The head of a loudspeaker stand sits on a vertical steel tube, 20 mm across or 20.14 mm with its coat, and has to turn all round on it, lock by hand and lift off. This piece hangs from the underside of the head's steel plate, which is the datum and rests on the tube's end. It surrounds the tube and takes a tilting moment of up to 6 N m. A hand-turned M6 screw locks it by pressing on the tube from the front. The screw runs in a bought weld nut, 11 mm across flats and 5 mm high, with a pilot of 8 mm diameter and 0.7 mm height. The piece is used indoors, and 20,000 are needed a year.

Plain steel tube does this job: 25 x 2.2 mm, sawn to 50 mm and welded under the plate. Its 20.6 mm bore leaves 0.46 mm round the coated tube, so the head turns freely and can tilt by only half a degree before the screw takes up the play. The tube must be a drawn one: the bead inside the seam of ordinary welded tube can fill that play. Over 50 mm, 6 N m becomes a pair of forces of 120 N.

The nut needs a flat seat on a round wall. I mill a spot face, 14 mm across, 11.3 mm from the axis. It clears the nut's corners and leaves 1 mm of wall at its middle. An 8 mm hole through that wall takes the nut's pilot and lets the screw through.

The hole sits 11 mm above the lower end, far from the plate. The screw pushes the tube against the opposite wall, which stays whole.

The model, in OpenSCAD:

```openscad
// Socket. Its lower end lies on z = 0 and the plate's underside on z = 50; the front is -Y.

$fn = 96;

socket_d = 25;
socket_wall = 2.2;
socket_l = 50;
socket_knob = 11;
pilot_d = 8;
nut_seat = 11.3;  // spot face for the weld nut, from the socket's axis
nut_seat_d = 14;

module ring(outside, bore, height) {
    linear_extrude(height)
        difference() {
            circle(d = outside);
            circle(d = bore);
        }
}

module pilot() {
    translate([0, 0, socket_knob])
        rotate([90, 0, 0])
            cylinder(d = pilot_d, h = socket_d);
}

module nut_seat() {
    translate([0, -nut_seat, socket_knob])
        rotate([90, 0, 0])
            cylinder(d = nut_seat_d, h = socket_wall);
}

module socket() {
    difference() {
        ring(socket_d, socket_d - 2 * socket_wall, socket_l);
        pilot();
        nut_seat();
    }
}

socket();
```
